If a slide's limit switches fail, its carriage runs on into this pad, one at each end.
- Seat: a pocket in an aluminium end plate, 48 x 8 mm with round ends, 4 mm deep. The pad must stay in it without help.
- The carriage's flat end face meets the pad. At the end of its normal stroke that face is 12.5 mm from the plate, and the pad must then be clear by at least 3 mm.
- Overrun: 21 kg at 250 mm/s, with the motor still pushing 720 N.
- Stall: 2,150 N, held.
- Oil and grease reach it.
- 600 a year.

Grease rules out natural rubber, so the pad is NBR. Its outline is constant through the thickness, and a steel-rule die punches it from 12 mm sheet.

Of that thickness 4 mm sits in the pocket and 8 stands out. The carriage then has 4.5 mm spare at the end of its stroke, 1.5 more than asked.

The outline is 48.4 x 8.4 mm, 0.4 over the pocket each way, so the rubber grips by itself and can be pulled out when worn. That gives 391 mm² of face, and a stall presses it at 2,150 / 391 = 5.5 MPa.

The moving mass brings ½ x 21 x 0.25² = 0.66 J, and the motor adds its push and its rotor. How far the pad squeezes in a full overrun is to be tested.

The part in CadQuery (millimetres):

```python
"""Stop pad."""

import cadquery as cq

BUFFER_H = 8
STOP_L = 48
STOP_W = 8
STOP_IN = 4
STOP_TIGHT = 0.4

result = (
    cq.Workplane("XY")
    .workplane(offset=-STOP_IN)
    .slot2D(STOP_L + STOP_TIGHT, STOP_W + STOP_TIGHT)
    .extrude(STOP_IN + BUFFER_H)
)
```
